This is the inside floor of a wheeled cabinet, carrying about 17 kg of electrical units; it lies on four corner plates with an M6 thread each at x ±215, y ±475 mm from the cabinet's centre, and nothing supports it between them. The frame's rails leave 560 x 1,080 mm, with each corner cut off at 45° by a post, 40 mm along both sides. Fixings from above only: control box, M8 at x 37.5 and 252.5, y −50 and 430; breaker box, M5 at x 130, y −395 and −265; power supply, M5 at x −100, y −340 and −160; computer, M5 at x −150, y 80 and 320; cable clamp, M6 at x −200, y 20 and 40; and an M4 earth screw, flush below, at x −20, y −400. Twenty a year.

The floor spans 950 mm between its screws, so bending sets the thickness. Units and sheet together weigh about 262 N. Taken as an evenly loaded beam, a 6 mm sheet sags about 4 mm at some 9 MPa. A 3 mm sheet would sag more than 25 mm.

Six millimetres also gives enough thread for the units' screws, so they go straight into the sheet and no nuts have to be held from below. The M8 threads get nearly five turns.

I cut it by laser from 5052-H32, then drill and tap the holes. The outline is 558 x 1,078 mm, which leaves 1 mm at every rail. The corners are cut off by 40 mm and clear the posts by 1.4 mm. The earth screw's hole is countersunk from below. The sheet stays bare, so the earth contact needs no masking.

The model, in CadQuery:

```python
"""Floor."""

import cadquery as cq

CLEAR = {3: 3.4, 4: 4.5, 5: 5.5, 6: 6.6, 8: 9}
SUNK_HEAD = 2.24  # ISO 10642, times the thread
GRID = 40
END_RAIL = 480
SIDE_RAIL = 1000
BOLT_SETBACK = 25
FLOOR = 6
UNITS = {"Control box": ((145, 190), (255, 460, 450)), "Breaker box": ((130, -330), (200, 110, 180)),
         "Power supply": ((-100, -250), (100, 160, 40)), "Computer": ((-150, 200), (180, 220, 70))}
UNIT_FOOT = 20
EARTH_AT = (-20, -400)
LEAD_CLAMP_AT = (-200, 30)
LEAD_CLAMP_SCREWS = 20


def span(width, middle=0):
    return middle - width / 2, middle + width / 2


def unit_holes(name):
    (x, y), (width, depth, _) = UNITS[name]
    return [(u, v) for u in (span(width - 40, x) if width > 200 else [x]) for v in span(depth + UNIT_FOOT, y)]


def unit_screw(name):
    return 8 if name == "Control box" else 5


floor = (
    cq.Workplane("XY")
    .box(END_RAIL + 2 * GRID - 2, SIDE_RAIL + 2 * GRID - 2, FLOOR, centered=(True, True, False))
    .edges("|Z")
    .chamfer(GRID)
    .faces(">Z")
    .workplane(origin=(0, 0, FLOOR))
    .rarray(END_RAIL - 2 * BOLT_SETBACK, SIDE_RAIL - 2 * BOLT_SETBACK, 2, 2)
    .hole(CLEAR[6])
)

for name in UNITS:
    floor = (
        floor.faces(">Z")
        .workplane(origin=(0, 0, FLOOR))
        .pushPoints(unit_holes(name))
        .hole(unit_screw(name))
    )

floor = (
    floor.faces(">Z")
    .workplane(origin=(0, 0, FLOOR))
    .pushPoints([(LEAD_CLAMP_AT[0], y) for y in span(LEAD_CLAMP_SCREWS, LEAD_CLAMP_AT[1])])
    .hole(6)
    .faces("<Z")
    .workplane(origin=(*EARTH_AT, 0))
    .pushPoints([(0, 0)])
    .cskHole(CLEAR[4], SUNK_HEAD * 4, 90)
)

result = floor
```
